A small quadcopter's flight board needs a deck, which also closes the top of a clamped stack of plates. Positions are from the deck's centre, +y forward, in mm.

1. Four motor holders pass through at (±30, ±30): 11 mm sleeves, with heads 12 across flats that press on the top face.
2. Eight 2 mm pegs come up from below at (±15, ±30) and (±30, ±15) and must hold by friction during the build.
3. The board is 25 x 27 x 0.8, centred on 2 mm of soft foam. It has 2.2 mm holes at (±10, 10.8).
4. Plugs are pushed down into the board by thumb; it must not tip or crush the foam.
5. Motor leads rise at (±13.3, ±9.3). A battery plug of 3.6 x 5.6 passes down from the board's left half.
6. Four guard legs, 8.4 wide, pass mid-side, outer faces 27.9 from centre, and may not shift sideways.
7. 300 a year, up to 53 °C.

The board must float on its foam in flight yet stand firm under a thumb. Two pegs, 2 mm across and 4 high, locate it in its 2.2 mm holes. Round each peg is a seat 1.7 high, and a rail of the same height runs along the rear edge. They stop 0.3 mm below the board, so it touches them only when a plug is pressed in.

The plate is a PLA print, laid flat with the pegs up, so nothing needs support. At 1.2 mm thick it is light; the holders' heads bear on 14 mm bosses round 11.3 mm holes. The peg holes are hexagons, 1.93 across flats, which grip a 2 mm peg on six lines and forgive a printed size.

Two pockets of 7.6 x 14 lighten the centre pad, and the left one passes the battery plug. Open notches take the motor leads, and lugs 8.7 apart guide each guard leg.

CAD program (CadQuery, mm):

```python
"""Top plate."""

import math
import cadquery as cq

PITCH = 60
HALF = PITCH / 2
CCW, CW = 1, -1
ROTORS = [
    ("front right", 1, 1, CCW, 135, 37),
    ("rear right", 1, -1, CW, 52, 42),
    ("rear left", -1, -1, CCW, 135, 37),
    ("front left", -1, 1, CW, 44, 41),
]
TOP_T = 1.2
BAR_W = 4
RIM_IN = PITCH - BAR_W
PAD_W, PAD_L = 31, 28
DIAGONAL_W = 3
WINDOW_R = 2.2
PAD_ROOT_R = 3
BOSS_D = 14
SLEEVE_HOLE = 11.3
LOBE_D, PIN_PITCH = 5, 30
LEAD_IN = 0.3  # chamfer under the sleeve and peg holes, and at the tips of the board's pegs
POCKET_IN = 5
POCKET_W = 7.6
POCKET_L = 14
POCKET_R = 1.5
LEAD_NOTCH_X, LEAD_NOTCH_Y, LEAD_NOTCH_W = 12.4, 9.3, 1.6  # a motor's leads slip in from the pad's side
LUG_W, LUG_L, LUG_PLAY = 1.8, 1.8, 0.15  # on every plate, each side of a leg: the guard can neither turn nor shift
PEG_X, PEG_Y, PEG_D, PEG_H = 10, 10.8, 2, 4  # locate the board
PEG_SEAT_D, REST_W, REST_T, REST_GAP = 3.2, 23, 1.2, 0.3  # the board lands on these when a plug is pushed in
PIN_D = 2
PIN_GRIP = 0.07  # each hole is a hexagon that much tighter than its peg: it holds the stack together during the build
LEG_W = 8.4
FOAM_T = 2
PIN_PLACES = [p for a in (-PIN_PITCH / 2, PIN_PITCH / 2) for b in (-HALF, HALF) for p in ((a, b), (b, a))]
SLEEVE_PLACES = [(sx * HALF, sy * HALF) for _, sx, sy, *_ in ROTORS]
PEG_PLACES = [(-PEG_X, PEG_Y), (PEG_X, PEG_Y)]


def inward(sx, sy):
    """Angle of the diagonal that runs from this corner to the centre pad."""
    return math.degrees(math.atan2(-sy * (HALF - PAD_L / 2), -sx * (HALF - PAD_W / 2)))


def plate_outline(thickness):
    """What the three plates share: rim, diagonals, centre pad, bosses, lobes, lugs and pockets."""
    body = cq.Workplane("XY").rect(PITCH + BAR_W, PITCH + BAR_W).rect(RIM_IN, RIM_IN).extrude(thickness)
    body = body.union(cq.Workplane("XY").rect(PAD_W, PAD_L).extrude(thickness))
    for _, sx, sy, *_ in ROTORS:
        diagonal = (
            cq.Workplane("XY")
            .box(HALF, DIAGONAL_W, thickness, centered=(False, True, False))
            .rotate((0, 0, 0), (0, 0, 1), inward(sx, sy))
            .translate((sx * HALF, sy * HALF, 0))
        )
        body = body.union(diagonal)
    body = (
        body.edges("|Z")
        .filter(lambda e: PAD_W / 2 + 1 < abs(e.Center().x) < HALF)
        .fillet(WINDOW_R)
    )
    body = (
        body.edges("|Z")
        .filter(lambda e: abs(e.Center().x) < PAD_W / 2 + 1 and abs(e.Center().y) < PAD_L / 2 + 1)
        .fillet(PAD_ROOT_R)
    )
    body = body.union(cq.Workplane("XY").pushPoints(SLEEVE_PLACES).circle(BOSS_D / 2).extrude(thickness))
    body = body.union(cq.Workplane("XY").pushPoints(PIN_PLACES).circle(LOBE_D / 2).extrude(thickness))

    lug_y = (LEG_W + 2 * LUG_PLAY + LUG_W) / 2
    lugs = (
        cq.Workplane("XY")
        .pushPoints([(RIM_IN / 2, -lug_y), (RIM_IN / 2, lug_y)])
        .rect(2 * LUG_L, LUG_W)
        .extrude(thickness)
        .edges("|Z")
        .fillet(LEAD_IN)
    )
    for angle in (0, 90, 180, 270):
        body = body.union(lugs.rotate((0, 0, 0), (0, 0, 1), angle))

    pocket_x = POCKET_IN + POCKET_W / 2
    pockets = (
        cq.Workplane("XY")
        .pushPoints([(-pocket_x, 0), (pocket_x, 0)])
        .rect(POCKET_W, POCKET_L)
        .extrude(thickness)
        .edges("|Z")
        .fillet(POCKET_R)
    )
    return body.cut(pockets)


def pin_hole(d, length):
    """The room for a peg that is pushed in upward at z = 0, with its lead-in."""
    lead_in = cq.Solid.makeCone(d / 2 + LEAD_IN, d / 2 - LEAD_IN, 2 * LEAD_IN)
    return (
        cq.Workplane("XY")
        .polygon(6, (d - PIN_GRIP) / math.cos(math.pi / 6))
        .extrude(length)
        .union(cq.Workplane(obj=lead_in))
    )


def lead_notches(thickness):
    """Ways for the motors' leads through the pads of the two upper plates."""
    return (
        cq.Workplane("XY")
        .rarray(PAD_W, 2 * LEAD_NOTCH_Y, 2, 2)
        .slot2D(PAD_W - 2 * LEAD_NOTCH_X, LEAD_NOTCH_W)
        .extrude(thickness)
    )


plate = plate_outline(TOP_T).cut(lead_notches(TOP_T))
plate = (
    plate.faces("<Z")
    .workplane(origin=(0, 0, 0))
    .pushPoints(SLEEVE_PLACES)
    .cskHole(SLEEVE_HOLE, SLEEVE_HOLE + 2 * LEAD_IN, 90)
)
hole = pin_hole(PIN_D, TOP_T)
for x, y in PIN_PLACES:
    plate = plate.cut(hole.translate((x, y, 0)))

top = cq.Workplane("XY", origin=(0, 0, TOP_T))
pegs = top.pushPoints(PEG_PLACES).circle(PEG_D / 2).extrude(PEG_H).faces(">Z").edges().chamfer(LEAD_IN)
seats = top.pushPoints(PEG_PLACES).circle(PEG_SEAT_D / 2).extrude(FOAM_T - REST_GAP)
rest = top.center(0, (REST_T - PAD_L) / 2).rect(REST_W, REST_T).extrude(FOAM_T - REST_GAP)

result = plate.union(seats).union(pegs).union(rest)
```
